Inside a robot's forearm, four cables and an air pipe form a bundle 14 mm thick. When the forearm rolls by ±180°, the bundle has to twist along a 500 mm stretch and nowhere beyond. A clip holds the rear end of that stretch. Your part holds the front end, in the neck of the cast fork.

The neck is a plain bore, 64 mm in diameter, with 40 mm of its length free, and the bundle runs along its axis. The cables already have their connectors on when the part is fitted, and these are too large to thread through a snug hole. Purge air flows back past this point at 70 l/min and must lose no more than a few millibar. The space is sealed from paint and solvent. We make 300 arms a year, with one of these in each.

Rubber squeezed between bore and bundle grips both without any fastener. I cut a disc from 8 mm NBR sheet. No solvent gets in here, so dearer fluorocarbon rubber isn't needed.

The disc is 66 mm across for the 64 mm bore. Pressing it in closes it on the bundle, which lies in a 14 mm hole. A slit 1 mm wide runs from that hole to the rim, so the disc opens and is laid round the cables with their connectors on. The neck then holds the slit shut.

Three 8 mm holes on a 40 mm circle let the air back. Together they have 151 mm², so 70 l/min pass at about 8 m/s and lose roughly 1 mbar. They leave 9 mm of rubber on either side, toward the bundle and toward the rim, and the slit falls midway between two of them.

The model, in CadQuery:

```python
"""Cable bush. Slit, laid round the wrist's cables, and squeezed into the fork's neck: the forearm's roll twists them only up to here. The purge air comes back through its vents."""

import cadquery as cq

NECK_BORE = 64
WRIST_HARNESS_D = 14

BUSH_T = 8
BUSH_VENTS = (3, 40, 8)

slit = cq.Workplane("XY").box(NECK_BORE, 1, BUSH_T, centered=(False, True, False))

bush = (
    cq.Workplane("XY")
    .circle(NECK_BORE / 2 + 1)
    .circle(WRIST_HARNESS_D / 2)
    .polarArray(BUSH_VENTS[1] / 2, 60, 360, BUSH_VENTS[0])
    .circle(BUSH_VENTS[2] / 2)
    .extrude(BUSH_T)
    .cut(slit)
)

result = bush
```
